This housing holds the last drive of a robot arm and hangs it on wrist joint J5. From the wrist centre, z runs along the tool axis and x toward J5's hub. The hub's face is at x = 36, with a 66 mm pocket and four M4 threads at y = ±35.2, z = ±14.2. A 4 mm dowel stands 5 mm out of that face at y = 0, z = 38. The tool drive's reducer seats at z = 45: body 54 mm, eight M3 on 64 mm. Behind it come a stator 50 mm across, from z = 0.5 to 8.5, and a bearing 22 mm outside at z = −17 to −10. The stator's windings, 46 mm across, stand out 4 mm at each end, and their leads leave through the housing's side. The rotor's air gap is only 0.6 mm. A brake, 46 mm across, bolts on at z = −19 with three M3 on 40 mm. J5's peak torque is 23 N m; the payload is 3 kg, 130 mm out. Covers keep it dry. Through the hub come an earth wire, which ends on this housing, the tool's line, which runs on to the nose cover, and the drive's own power and signal leads. The power lead meets the windings' leads at a small bulkhead, which two M3 screws hold on the housing's flat side at y = 30, x = 14.5, z = ±4.5. 150 a year.

Reducer, stator and bearing must share one axis, or the 0.6 mm air gap becomes uneven. I therefore bore all three seats in one set-up, from the reducer's side, each smaller than the one before. The part fits in a block of 82 × 79 × 64 mm, so milling it from 6061 is simpler than a casting.

The body is a tube of 30 mm radius. It leaves 5 mm of wall round the stator and 3 mm round the reducer. A 10 mm flange at the front takes the reducer's threads and the screws of the nose cover.

Toward J5 the tube widens into a pad, 82 mm across and 8 mm thick under the screw heads. A 2 mm spigot centres it in the hub's pocket. The corners where tube and pad meet have an 8.5 mm radius, as J5's torque passes there.

CAD program (CadQuery, mm):

```python
"""Wrist housing."""

import math
import cadquery as cq

CRANK = 172  # J4 to the seam of the forearm's cover
PITCH = {3: 0.5, 4: 0.7, 5: 0.8, 6: 1, 8: 1.25}  # ISO 261 coarse
CLEAR = {3: 3.4, 4: 4.5, 5: 5.5, 6: 6.6, 10: 11}  # ISO 273 medium
# The workplane that each way is drilled on, and whether its normal looks along the way
WAYS = {"+X": ("YZ", 1), "-X": ("YZ", -1), "+Y": ("XZ", -1), "-Y": ("XZ", 1), "+Z": ("XY", 1), "-Z": ("XY", -1)}
CENTRE = [(0, 0)]
SPIGOT = 2
MILLED_SLIP = 0.1
BOND = 0.05
RETAINED = 0.03
LEAD_IN = 0.5
DOWEL, DOWEL_LONG = 4, 10  # ISO 8734; one clocks each bolted face from J1's output to the tool flange, and two place the plates of J3 and J5
ZERO_HOLE, ZERO_DEEP = 4, 3  # a two-pin gauge spans each joint's pair of holes with J2 at 90 and the other axes at 0


class Holes:
    """Like holes whose mouths look along way, on one level. Spots are the two other coordinates.
    Kinds: drill, tap, ream, sink (flat floor), bore (a fitting seat), face (all stock within d, outside island)."""

    def __init__(self, kind, d, way, level, spots, depth, island=0):
        self.kind = kind
        self.d = d
        self.way = way
        self.level = level
        self.spots = spots
        self.depth = depth
        self.island = island

    @property
    def core(self):
        return round(self.d - PITCH[self.d], 1)

    @property
    def core_depth(self):
        return self.depth + 2 * PITCH[self.d]

    def cutter(self, d, depth):
        plane, side = WAYS[self.way]
        origin = tuple(self.level if axis == self.way[1] else 0 for axis in "XYZ")
        sketch = cq.Workplane(plane, origin=origin).pushPoints(self.spots).circle(d / 2)
        if self.island:
            sketch = sketch.pushPoints(self.spots).circle(self.island / 2)
        return sketch.extrude(-side * depth)


def polar(radius, *angles, at=(0, 0)):
    return [(at[0] + radius * math.cos(math.radians(a)), at[1] + radius * math.sin(math.radians(a))) for a in angles]


def bolt_circle(pcd, count, start=0, at=(0, 0)):
    return polar(pcd / 2, *(start + 360 * k / count for k in range(count)), at=at)


def grid(xs, ys):
    return [(x, y) for x in xs for y in ys]


class Gear:
    """A hollow strain wave unit. Its flange seats on z = 0 and its output looks up."""

    def __init__(self, pcd, count, body, depth):
        self.pcd = pcd
        self.count = count
        self.body = body
        self.depth = depth


SIZE_14 = Gear(pcd=64, count=8, body=54, depth=26)
J5_SEAT = 81
J6_SEAT = 45
BEARING = {"J6": (8, 22)}  # 608
END_ROOM = 0.5  # the reducer alone locates a rotor shaft: J2's shoulder and the floor of J6's seat stand off their bearings


class Inline:
    """A frameless motor with its brake and encoder, in the reducer's frame."""

    def __init__(self, od, stack_z, bearing_z, wall_z, brake_pcd):
        self.od = od
        self.stack_z = stack_z
        self.bearing_z = bearing_z
        self.wall_z = wall_z
        self.brake_pcd = brake_pcd


INLINE = {"J6": Inline(od=50, stack_z=-44.5, bearing_z=-62, wall_z=-64, brake_pcd=40)}
HUB_TOP = {"J5": 55}
HUB_POCKET = {"J5": 66}
HUB_SPOTS = {"J5": polar(38, 68, 112, 248, 292)}
HUB_DOWEL = {joint: polar(math.hypot(*spots[0]), 0) for joint, spots in HUB_SPOTS.items()}
WRIST_PAD = CRANK - J5_SEAT - HUB_TOP["J5"]
WRIST_BACK, WRIST_HALF, WRIST_TUBE, WRIST_FLANGE, PAD_THICK = J6_SEAT + INLINE["J6"].wall_z, 41, 30, 10, 8
J5_HUB_BOLTS = [(y, x) for x, y in HUB_SPOTS["J5"]]
NOSE_SCREWS = grid((-30, 22), (-35.5, 35.5))
WRIST_SHELL_SCREWS = [(-8, 40), (31, 0)]
LINE_GROOVE = (22, 5, 4.5, 8)  # for the wrist's signal line: y, width, depth, where it starts
WRIST_EARTH = (-18, 16)
J6_LEAD_Z, J6_LEAD_HOLE, J6_LEAD_WALL = -3, 6, 5  # the winding's short leads leave by a grommet, and their plug is crimped on outside
WRIST_HOLES = {
    "reducer seat": Holes("bore", SIZE_14.body, "+Z", J6_SEAT, CENTRE, SIZE_14.depth + 1),
    "stator seat": Holes("bore", INLINE["J6"].od + BOND, "+Z", J6_SEAT - SIZE_14.depth - 1, CENTRE, -INLINE["J6"].stack_z - SIZE_14.depth - 1),
    "winding room": Holes("sink", 48, "+Z", J6_SEAT + INLINE["J6"].stack_z, CENTRE, 9.5),
    "bearing seat": Holes("bore", BEARING["J6"][1] + RETAINED, "+Z", J6_SEAT + INLINE["J6"].bearing_z + 8, CENTRE, 8 + END_ROOM),
    "reducer screws": Holes("tap", 3, "+Z", J6_SEAT, bolt_circle(SIZE_14.pcd, SIZE_14.count, 22.5), 6),
    "nose screws": Holes("drill", CLEAR[3], "+Z", J6_SEAT, NOSE_SCREWS, WRIST_FLANGE),
    "shaft way": Holes("sink", 18, "-Z", WRIST_BACK, CENTRE, 3),
    "brake screws": Holes("tap", 3, "-Z", WRIST_BACK, bolt_circle(INLINE["J6"].brake_pcd, 3, 60), 7),
    "grommet seat": Holes("sink", 10, "-X", -WRIST_TUBE, [(0, J6_LEAD_Z)], 1),
    "motor lead": Holes("drill", J6_LEAD_HOLE, "-X", 1 - WRIST_TUBE, [(0, J6_LEAD_Z)], J6_LEAD_WALL + 1),
    "bulkhead screws": Holes("tap", 3, "+Y", WRIST_TUBE, grid((14.5,), (-4.5, 4.5)), 6),
    "earth screw": Holes("tap", 5, "+X", WRIST_PAD + SPIGOT, [WRIST_EARTH], 10),
    "hub dowel": Holes("ream", DOWEL + RETAINED, "+X", WRIST_PAD, [(y, x) for x, y in HUB_DOWEL["J5"]], DOWEL_LONG / 2 + 0.5),
    "zero hole": Holes("ream", ZERO_HOLE, "-Y", -WRIST_HALF, [(4, J6_SEAT - WRIST_FLANGE / 2)], ZERO_DEEP),  # its mate is the tool flange's pin hole
    "hub seat": Holes("face", 130, "+X", WRIST_PAD + SPIGOT, CENTRE, SPIGOT, island=HUB_POCKET["J5"] - MILLED_SLIP),
    "hub screws": Holes("drill", CLEAR[4], "+X", WRIST_PAD, J5_HUB_BOLTS, PAD_THICK + 4),
    "hub screw seats": Holes("sink", 8, "-X", WRIST_PAD - PAD_THICK - 6, J5_HUB_BOLTS, 6),
    "lower shell screws": Holes("tap", 3, "+Y", WRIST_HALF, WRIST_SHELL_SCREWS, 6),
    "upper shell screws": Holes("tap", 3, "-Y", -WRIST_HALF, WRIST_SHELL_SCREWS, 6),
}


def machine(part, holes):
    """Cuts named holes, seats and faces in the part."""
    for h in holes.values():
        part = part.cut(h.cutter(h.d, h.depth))
        if h.kind == "tap":
            part = part.cut(h.cutter(h.core, h.core_depth))
        if h.kind == "ream":
            part = part.cut(h.cutter(round(h.d) - 0.2, h.depth + 0.6))
        if h.kind == "bore":  # all bores are on the axis and look up
            lead_in = cq.Solid.makeCone(h.d / 2 + LEAD_IN, h.d / 2, LEAD_IN, cq.Vector(0, 0, h.level), cq.Vector(0, 0, -1))
            part = part.cut(cq.Workplane(obj=lead_in))
    return part


# The wrist housing's flange, and its motor tube with the pad for J5's hub
side, root = WRIST_PAD + SPIGOT, WRIST_PAD - PAD_THICK
flange_z = J6_SEAT - WRIST_FLANGE
flange = (
    cq.Workplane("XY", origin=(0, 0, flange_z))
    .center((side - WRIST_HALF) / 2, 0)
    .rect(side + WRIST_HALF, 2 * WRIST_HALF)
    .extrude(WRIST_FLANGE)
    .edges("|Z and <X")
    .fillet(10)
)
body = (
    cq.Workplane("XY", origin=(0, 0, WRIST_BACK))
    .moveTo(0, -WRIST_TUBE)
    .lineTo(root, -WRIST_TUBE)
    .lineTo(root, -WRIST_HALF)
    .lineTo(side, -WRIST_HALF)
    .lineTo(side, WRIST_HALF)
    .lineTo(root, WRIST_HALF)
    .lineTo(root, WRIST_TUBE)
    .lineTo(0, WRIST_TUBE)
    .threePointArc((-WRIST_TUBE, 0), (0, -WRIST_TUBE))
    .close()
    .extrude(flange_z - WRIST_BACK)
    .edges("|Z")
    .edges(cq.selectors.BoxSelector((root - 1, -WRIST_TUBE - 1, WRIST_BACK), (root + 1, WRIST_TUBE + 1, flange_z)))
    .fillet(8.5)
)
housing = machine(flange.union(body), WRIST_HOLES)

y, wide, deep, start = LINE_GROOVE
groove = (
    cq.Workplane("YZ", origin=(WRIST_PAD - deep, 0, 0))
    .center(y, J6_SEAT)
    .slot2D(2 * (J6_SEAT - start) + wide, wide, 90)
    .extrude(deep + SPIGOT)
)

result = housing.cut(groove)
```
